Please design the top cover of a delivery robot, which frames its touchscreen. Datum: the plane of its lower edge, where the body's axis crosses it; X toward the door, which is also where the plane falls by 14°.

Below lies the body's round ledge, radius 213. A steel bracket with its upper face at 54 takes M3 screws from above at X 38 and -72, Y ±102. The screen, 122 x 163, is centred at X -17 with its glass at 69. A 2 mm black panel surrounds it, flush, held by 6 mm magnets at X 21 and -55, Y ±100, and hides the screws. Speakers of 36 mm sit at X -62, Y ±155, facing 45° up and outward. In front, a door of radius 199 turns about the body's axis, its rounded top rising above the ledge. Guests lean on the cap with 250 N. 2,000 a year; our moulds have no slides.

The cap is a dome that is widest at its lower edge, so a straight mould can release it upward. I make it in ABS with a 3 mm wall.

The middle is sunk by 2 mm for the black panel and has a window 1 mm larger than the screen. Four hollow bosses, 10 mm long, reach from this floor down to the steel bracket. A lean of 250 N goes through them: 62 N each on 33 mm² is under 2 MPa if all four share. The screws are countersunk below the panel, and the magnets pass through holes of 6.4.

In front I cut away the room that the door sweeps, plus 1.8 mm.

Over each speaker there are 20 holes of 2.4 mm. Dimples from pins of the same width, 0.6 deep at their centres, carry on the pattern round them, so the patch looks larger than the opening that dust can enter. The skin slopes by 30 to 65° there, so the dimples are not full circles: each is cut off on its lower side, and goes up to 1.3 into the wall at its upper edge, which leaves 1.7. All of them run square to the lower edge, so the mould forms them without slides.

CAD program (FreeCAD, mm):

```python
"""Cap."""

import FreeCAD as App
import Part
from FreeCAD import Vector
from math import cos, hypot, radians, sin, tan

SIDES = (1, -1)


def polar(r, angle):
    return r * cos(radians(angle)), r * sin(radians(angle))


def four(x, y, about=(0, 0)):
    return [(about[0] + i * x, about[1] + j * y) for i in SIDES for j in SIDES]


WALL = 3
DRAFT = 1
SEAM = 0.3  # gap between neighbouring covers
FAR = 600  # length of cutters that run right through
SLOPE, LEDGE_Z = 14, 848  # the plane of the ledge and the cap's hem, and its height on the axis
PANEL_MAGNET_D = 6
MAGNET_PLAY = 0.4
DOOR_R, DOOR_Z, DOOR_TOP_Z, DOOR_SHOULDER, DOOR_CROWN = 199, 498, 860, 36, 3
DOOR_GAP = 1.8
CAP_ROWS = [(0, 0, 220, 207, 0, 2.0, 212, 142, 40), (20, 0.3, 217, 203, 0, 2.0, 212, 139, 36),
            (39, 0.9, 211, 196, 1, 2.05, 217, 135, 30), (56, 1.6, 200, 185, 4, 2.15, 232, 128, 22),
            (68, 2.2, 188, 173, 10, 2.3, 265, 119, 16), (74, 2.6, 179, 165, 16, 2.45, 310, 110, 13),
            (76, 2.8, 171, 159, 20, 2.5, 350, 104, 12), (74, 2.0, 163, 153, 23, 2.45, 380, 99, 11),
            (71, 0.8, 152, 146, 27, 2.38, 400, 95, 11), (69, 0, 138, 140, 30, 2.3, 420, 91, 11)]
PANEL_H, PANEL_T = 69, 2
PANEL_ROW = (135, 137, 30, 2.3, 420, 88, 11)
SCREEN_X, SCREEN_L, SCREEN_W = -17, 122, 163  # 8 inch, 4:3
GRILLE_ANGLE = 110
GRILLE_D = 2.4
GRILLE_STEP = 2.2
DIMPLE = 0.6
GRILLE_COLUMNS, GRILLE_ROWS = 11, [(174, 5), (180, 5), (185, 5), (189.5, 5), (193.5, 0), (197, 0)]  # radius, open holes; the others are dimples
PINHOLE_X, PINHOLE_D = 101, 1.6  # in the cap's brow
CLEAR = {3: 3.4, 4: 4.5, 5: 5.5, 6: 6.6}  # ISO 273, medium
CRADLE_H = 54
CAP_BOSSES = four(55, 102, (SCREEN_X, 0))
PANEL_MAGNETS = four(38, 100, (SCREEN_X, 0))
CAP = App.Placement(Vector(0, 0, LEDGE_Z), App.Rotation(Vector(0, 1, 0), SLOPE))  # the cap's own frame


def rod(d, start, way, length):
    return Part.makeCylinder(d / 2, length, Vector(*start), Vector(*way))


def peg(d, start, way, length, draft=DRAFT):
    """A drafted boss that is d across at its start and widens along its way; a negative draft gives a core pin."""
    return Part.makeCone(d / 2, d / 2 + length * tan(radians(draft)), length, Vector(*start), Vector(*way))


def turned(wire, start=0, arc=360):
    """A closed section in the XZ plane, revolved about Z."""
    face = Part.Face(wire).rotated(Vector(0, 0, 0), Vector(0, 0, 1), start)
    return face.revolve(Vector(0, 0, 0), Vector(0, 0, 1), arc)


def door_body(inset=0, half=180):
    r, top = DOOR_R - inset, DOOR_TOP_Z - inset
    hub = 20
    crown = top + (r - hub) * tan(radians(DOOR_CROWN))
    shoulder = DOOR_SHOULDER - inset
    turn = 90 - DOOR_CROWN  # angle of the shoulder's arc
    centre = Vector(r - shoulder, 0, top - shoulder * tan(radians(turn / 2)))
    a, b, c = [centre + Vector(shoulder * cos(radians(t)), 0, shoulder * sin(radians(t))) for t in (0, turn / 2, turn)]
    sides = Part.makePolygon([c, Vector(hub, 0, crown), Vector(hub, 0, DOOR_Z), Vector(r, 0, DOOR_Z), a])
    return turned(Part.Wire([Part.Arc(a, b, c).toShape()] + sides.Edges), -half, 2 * half)


def d_shape(rear, half, widest, fullness, nose, front, sharp):
    """Points round an oval whose front is cut straight, with blended corners."""
    half_turn = [0, 12, 24, 32, 38, 43, 47, 51, 55, 60, 66, 74, 84, 96, 110, 124, 138, 152, 166]
    points = []
    for angle in half_turn + [180] + [-a for a in half_turn[:0:-1]]:
        c, s = polar(1, angle)
        low, high = 0, FAR
        for _ in range(40):
            r = (low + high) / 2
            x = r * c - widest
            oval = (abs(x / (nose if x > 0 else rear + widest)) ** fullness + abs(r * s / half) ** fullness) ** (1 / fullness)
            low, high = (r, high) if oval ** sharp + max(r * c / front, 0) ** sharp < 1 else (low, r)
        points.append((r * c, r * s))
    return points


def loop(points):
    curve = Part.BSplineCurve()
    curve.interpolate(Points=points, PeriodicFlag=True, Parameters=LOOP_STEPS)
    return Part.Wire([curve.toShape()])


def evened(rows, count):
    """Rows of points at even steps along the curves that run through the given rows."""
    ribs = []
    for points in zip(*rows):
        curve = Part.BSplineCurve()
        curve.interpolate(list(points))
        length = curve.length()
        ribs.append([curve.value(curve.parameterAtDistance(length * k / (count - 1), curve.FirstParameter)) for k in range(count)])
    return [list(row) for row in zip(*ribs)]


def chord_steps(points):
    steps = [0.0]
    for a, b in zip(points, points[1:] + points[:1]):
        steps.append(steps[-1] + hypot(b[0] - a[0], b[1] - a[1]))
    return steps


HEM = d_shape(*CAP_ROWS[3][2:])
LOOP_STEPS = chord_steps(HEM)


def cap_body(inset=0):
    given = [[Vector(x, y, h - x * tan(radians(rise))) for x, y in d_shape(*shape)] for h, rise, *shape in CAP_ROWS]
    grid = evened(given, 22)
    rows = []
    for i, row in enumerate(grid):
        rows.append([])
        for k, p in enumerate(row):
            round_way = (row[(k + 1) % len(row)] - p).normalize() + (p - row[k - 1]).normalize()
            if i == len(grid) - 1:
                normal = Vector(0, 0, 1)
            else:
                up_way = (grid[i + 1][k] - p).normalize() + (p - grid[i - 1][k]).normalize() if i else Vector(0, 0, 1)
                normal = round_way.cross(up_way).normalize()
            rows[-1].append(p - normal * inset)
    return Part.makeLoft([loop(row) for row in rows], True, False, False, 8)


def panel_face(grow=0):
    """The black panel's outline, in arcs."""
    rear, half, widest, fullness, nose, front, sharp = PANEL_ROW
    p = [Vector(x, y, 0) for x, y in d_shape(rear + grow, half + grow, widest, fullness, nose, front + grow, sharp)]
    arcs = [Part.Arc(p[k], p[k + 1], p[k + 2]).toShape() for k in range(2, len(p) - 2, 2)]
    return Part.Face(Part.Wire(arcs + [Part.makeLine(p[-2], p[2])]))


def grille_points(through):
    """The open holes in the middle of the two patches, or the dimples round them."""
    half = GRILLE_COLUMNS // 2
    return [polar(r, side * (GRILLE_ANGLE + k * GRILLE_STEP)) for side in SIDES for r, count in GRILLE_ROWS for k in range(-half, half + 1)
            if (2 * abs(k) < count) == through]


def cap_height(body, x, y):
    line = Part.makeLine(Vector(x, y, 1), Vector(x, y, FAR))
    return max(v.Z for v in body.common(line).Vertexes)


def holes(points, d, z0=-FAR, z1=2 * FAR):
    """Upright round cutters."""
    return [rod(d, (x, y, z0), (0, 0, 1), z1 - z0) for x, y in points]


def countersink(place, d=3, depth=8):
    """The cutter for an ISO 10642 head whose top lies at the place."""
    head, hole = 1.12 * d, CLEAR[d] / 2
    corners = [(0, -depth), (hole, -depth), (hole, hole - head), (head + 1, 1), (0, 1), (0, -depth)]
    return turned(Part.makePolygon([Vector(r, 0, z) for r, z in corners])).translated(place)


def door_room():
    return door_body(-DOOR_GAP, 80).transformed(CAP.inverse().toMatrix())


floor = PANEL_H - PANEL_T - WALL
body = cap_body()
cap = body.cut(cap_body(WALL))
cap = cap.cut(door_room())
cap = cap.fuse(panel_face(2).translated(Vector(0, 0, floor)).extrude(Vector(0, 0, WALL))).removeSplitter()
cap = cap.cut(panel_face(SEAM).translated(Vector(0, 0, PANEL_H - PANEL_T)).extrude(Vector(0, 0, PANEL_T)))
cap = cap.cut(Part.makeBox(SCREEN_L + 1, SCREEN_W + 1, 12, Vector(SCREEN_X - (SCREEN_L + 1) / 2, -(SCREEN_W + 1) / 2, PANEL_H - 12)))
cap = cap.fuse([peg(7.5, (x, y, CRADLE_H), (0, 0, 1), floor - CRADLE_H) for x, y in CAP_BOSSES]).removeSplitter()
cap = cap.cut([peg(CLEAR[3] + 0.05, (x, y, floor), (0, 0, -1), floor - CRADLE_H) for x, y in CAP_BOSSES])
cap = cap.cut([countersink(Vector(x, y, floor + WALL)) for x, y in CAP_BOSSES])  # under the black panel
cap = cap.cut(holes(grille_points(True), GRILLE_D, 2, 90) + holes([(PINHOLE_X, 0)], PINHOLE_D, floor, 90))
cap = cap.cut([rod(GRILLE_D, (x, y, cap_height(body, x, y) - DIMPLE), (0, 0, 1), 10) for x, y in grille_points(False)])
cap = cap.cut(holes(PANEL_MAGNETS, PANEL_MAGNET_D + MAGNET_PLAY))

result = cap.removeSplitter()
Part.show(result)
```
